- Closes one long side of a placement machine's base, in front of mains-voltage drives. It comes off for service and is lifted by hand.
- Positions in mm: out from the machine's centre line, along from its middle, up from the floor.
- Corner posts at both ends offer flat faces 648.1 out, from 1,055 to 1,100 along and 55 to 720 up. Each has M4 threads at 1,072 along, 100 and 675 up.
- A spacer ends 648.1 out, at +458 along and 561 up. Its M6 thread takes a knob screw.
- The covers above have their outer faces 650 out and their lower edge 723 up. Within 400 of the middle, a board tunnel's floor lies 770 up instead.
- An earth wire with an M4 ring arrives 637 out, at -60 along, close to the floor.
- Cooling air enters underneath: keep 50 free.
- 600 a year.

The panel has to cover a long opening, let air in below and come off easily. It is one sheet of DC01 steel, 1.9 mm thick, laser cut, folded once and powder coated.

With 1.55 m² it weighs 1.55 x 0.0019 x 7,850 = 23 kg, too much for one hand in the notch of the lower edge: that is 60 wide and 45 high, and takes three fingers at most, on an edge 1.9 thick. It only serves to draw the sheet off the posts. Two people lift the sheet by the fold of its lower edge, near both ends. That edge stands 55 above the floor. On both sides of the notch it is folded inward by 22, which stiffens the long free edge and gives the earth screw a thread. Over all, the fold is 2,100 long on a sheet of 2,196, so it ends 5 short of each post's flange.

The upper edge lies at 720, 3 below the covers. Over the middle 796 it rises to 769 and closes the gap under the board tunnel.

Four 4.5 holes meet the posts' threads. A 6.6 hole takes the knob screw, which holds the sheet between the posts.

Without these five holes the sheet couldn't be fastened. The 4.5 holes lie 1,072 to either side of the middle, 100 and 675 up, and the 6.6 hole at +458 along and 561 up. An M4 thread goes through the fold, 637 out and at -60 along; without it the sheet would stand unearthed in front of the drives. The model shows it as its core hole of 3.3. The spot under the earth ring stays free of powder.

The model, in FreeCAD:

```python
"""Side panel."""

import math
import FreeCAD as App
import Part
from FreeCAD import Vector

T = 1.9
WIDTH = 1300
FRAME_X = 600
GATE_Y = 400
SIDE = WIDTH / 2
LINING = WIDTH / 2 - T
SKIRT_Z = 55
WAIST_Z = 720
POST_Y = -1100
PANEL_NOTCH = (60, 100)
EXTENSION_Z = (770, 1010)
PAD_Y = 458
PANEL_KNOB_Z = 561
PANEL_EARTH = (SIDE - 13, -60)


def block(x, y, z):
    """A box between two ends in x and z, with its size in y about zero."""
    return Part.makeBox(x[1] - x[0], y, z[1] - z[0], Vector(x[0], -y / 2, z[0]))


def hole(d, at, way):
    """A round cutter through the sheet from a point on its face; it stands out by 1 on both sides."""
    return Part.makeCylinder(d / 2, T + 2, at - way, way)


# The folded sheet: its bend has an inside radius of T
length = -2 * POST_Y - 100
bend_x, bend_z = SIDE - 2 * T, SKIRT_Z + 2 * T


def point(x, z):
    return Vector(x, -length / 2, z)


def on_bend(radius):
    """The middle of the bend's arc."""
    leg = radius * math.sqrt(0.5)
    return point(bend_x + leg, bend_z - leg)


section = Part.Wire([
    Part.LineSegment(point(SIDE - 22, SKIRT_Z), point(bend_x, SKIRT_Z)).toShape(),
    Part.Arc(point(bend_x, SKIRT_Z), on_bend(2 * T), point(SIDE, bend_z)).toShape(),
    Part.LineSegment(point(SIDE, bend_z), point(SIDE, WAIST_Z)).toShape(),
    Part.LineSegment(point(SIDE, WAIST_Z), point(LINING, WAIST_Z)).toShape(),
    Part.LineSegment(point(LINING, WAIST_Z), point(LINING, bend_z)).toShape(),
    Part.Arc(point(LINING, bend_z), on_bend(T), point(bend_x, SKIRT_Z + T)).toShape(),
    Part.LineSegment(point(bend_x, SKIRT_Z + T), point(SIDE - 22, SKIRT_Z + T)).toShape(),
    Part.LineSegment(point(SIDE - 22, SKIRT_Z + T), point(SIDE - 22, SKIRT_Z)).toShape(),
])
panel = Part.Face(section).extrude(Vector(0, length, 0))

panel = panel.multiFuse([
    block((LINING, SIDE), -2 * POST_Y - 2 * T, (SKIRT_Z + 5, WAIST_Z)),
    block((LINING, SIDE), 2 * GATE_Y - 4, (WAIST_Z, EXTENSION_Z[0] - 1)),
]).removeSplitter()

notch = block((FRAME_X, SIDE), PANEL_NOTCH[0], (0, PANEL_NOTCH[1]))
notch = notch.makeFillet(10, [e for e in notch.Edges if e.BoundBox.XLength > 1])
panel = panel.cut(notch)  # fingers draw the sheet off the posts here

inward, up = Vector(-1, 0, 0), Vector(0, 0, 1)
holes = [hole(4.5, Vector(SIDE, y, z), inward) for y in (POST_Y + 28, -POST_Y - 28) for z in (SKIRT_Z + 45, WAIST_Z - 45)]
holes.append(hole(6.6, Vector(SIDE, PAD_Y, PANEL_KNOB_Z), inward))  # knob screw
holes.append(hole(3.3, Vector(*PANEL_EARTH, SKIRT_Z), up))  # tapped M4 for the earth screw; no powder under its ring
for cutter in holes:
    panel = panel.cut(cutter)

result = panel.removeSplitter()
Part.show(result)
```
